The sloped face of a delivery robot's head shows a touchscreen between two speakers. This part carries all three from behind.
- The head has four level boss faces that point down, for 2.9 mm tapping screws: a front pair 200 mm apart, and a rear pair equally wide, 173 mm behind and 61.8 mm higher.
- The screen, 240 × 160 mm and 0.5 kg, slopes at 22 degrees. The centre of its back lies 85.6 mm behind and 30.7 mm above the front pair. It has M3 threads at 150 × 75 mm and a plug in the middle.
- Speakers, 54 mm across, sit 161 mm to each side and 32 mm down the slope, backs level with the screen's. Each has two M3 threads, 30 mm apart across the robot, and leads in the middle.
- People press the screen with their fingers.
- 500 a year.

Screen and speakers share one sloped plane while the bosses are level, so the part is a sloped sheet with a level flange at each end. Two bends of 22 degrees do that, and all four boss screws go in straight from below.

It is laser cut from 1.5 mm 5052. The main panel is 250 mm wide, a little more than the screen. The screen's own frame, screwed on at four points, stiffens the sheet where fingers press.

The speakers sit on two wings of the same sheet, 60 mm high and 382 mm across in all. One piece then sets how screen and speakers lie to each other, and the whole group is built on the bench before it goes into the head.

An opening of 60 × 30 mm gives access to the screen's plug, and a 10 mm hole behind each speaker passes its leads. Screw holes are 3.4 mm.

The part in CadQuery (millimetres):

```python
"""Screen holder. A sloped plate behind the screen, with a wing for each speaker and a level flange at each end.
The origin lies on the floor under the robot's middle, y runs to the rear and z up; the front pair of boss faces is at y = -236, z = 960.4."""

from math import cos, radians, sin, tan
import cadquery as cq

DEPTH = 500
SIDES = (1, -1)
THIN_T = 1.5
LIP_Z = 968.5
SLOPE = 22
SCREEN_Y = -156.5
GRILLE_X = 161
GRILLE_V = -32
SCREEN_SIZE, GLASS_SIZE, SCREEN_PITCH, SPEAKER_PITCH = (240, 160, 10.5), (236, 156, 2), (150, 75), 30
BEZEL_T = 2.4
GASKET_SQUEEZED = 1.4
GLASS_BACK = BEZEL_T + GASKET_SQUEEZED + GLASS_SIZE[2]
SCREEN_BACK = GLASS_BACK + SCREEN_SIZE[2]
HOLDER_VS, HOLDER_W, HOLDER_SCREW_X, HOLDER_SCREW_YS = (-82, 83), 250, 100, (-236, -63)
SLOPE_PLANE = cq.Plane(
    origin=(0, SCREEN_Y, LIP_Z + (SCREEN_Y + DEPTH / 2) * tan(radians(SLOPE))),
    xDir=(1, 0, 0),
    normal=(0, -sin(radians(SLOPE)), cos(radians(SLOPE))),
)
CLEAR = {3: 3.4, 4: 4.5, 5: 5.5, 6: 6.6}  # ISO 273 medium


def both(*spots):
    """Each spot, and its twin on the left side."""
    return [(s * x, *rest) for x, *rest in spots for s in SIDES]


HOLDER_SCREWS = both(*[(HOLDER_SCREW_X, y) for y in HOLDER_SCREW_YS])
SPEAKER_HOLES = both(*[(GRILLE_X + s * SPEAKER_PITCH / 2, GRILLE_V) for s in SIDES])

front, rear = [(p.y, p.z) for p in (SLOPE_PLANE.toWorldCoords((0, v, -SCREEN_BACK)) for v in HOLDER_VS)]
under = cq.Workplane(SLOPE_PLANE).workplane(offset=-SCREEN_BACK - THIN_T)

# The section of the bent sheet: points along the upper face, then back along the lower one
mitre = THIN_T * tan(radians(SLOPE / 2))
front_low = (front[0] + mitre, front[1] - THIN_T)
rear_low = (rear[0] + mitre, rear[1] - THIN_T)
front_end, rear_end = HOLDER_SCREW_YS[0] - 6, HOLDER_SCREW_YS[1] + 7
holder = (
    cq.Workplane("YZ", origin=(-HOLDER_W / 2, 0, 0))
    .polyline([
        (rear_end, rear[1]), rear, front, (front_end, front[1]),
        (front_end, front_low[1]), front_low, rear_low, (rear_end, rear_low[1]),
    ])
    .close()
    .extrude(HOLDER_W)
)
# Inner radii of one thickness, outer radii of two
for corner, radius in ((rear, 2 * THIN_T), (rear_low, THIN_T), (front_low, 2 * THIN_T), (front, THIN_T)):
    holder = holder.edges(cq.selectors.NearestToPointSelector((0, *corner))).fillet(radius)

wings = (
    under.center(0, GRILLE_V)
    .placeSketch(cq.Sketch().rect(2 * GRILLE_X + 60, 60).vertices().fillet(12))
    .extrude(THIN_T)
)
screws = (
    cq.Workplane("XY", origin=(0, 0, rear[1]))
    .pushPoints(HOLDER_SCREWS)
    .circle(CLEAR[3] / 2)
    .extrude(front[1] - rear[1] - THIN_T)
)

result = (
    holder.union(wings)
    .copyWorkplane(under)
    .placeSketch(cq.Sketch().rect(60, 30).vertices().fillet(6))
    .cutBlind(THIN_T)
    .copyWorkplane(under)
    .pushPoints(both((GRILLE_X, GRILLE_V)))
    .circle(5)
    .cutBlind(THIN_T)
    .copyWorkplane(under)
    .rarray(*SCREEN_PITCH, 2, 2)
    .circle(CLEAR[3] / 2)
    .cutBlind(THIN_T)
    .copyWorkplane(under)
    .pushPoints(SPEAKER_HOLES)
    .circle(CLEAR[3] / 2)
    .cutBlind(THIN_T)
    .cut(screws)
)
```
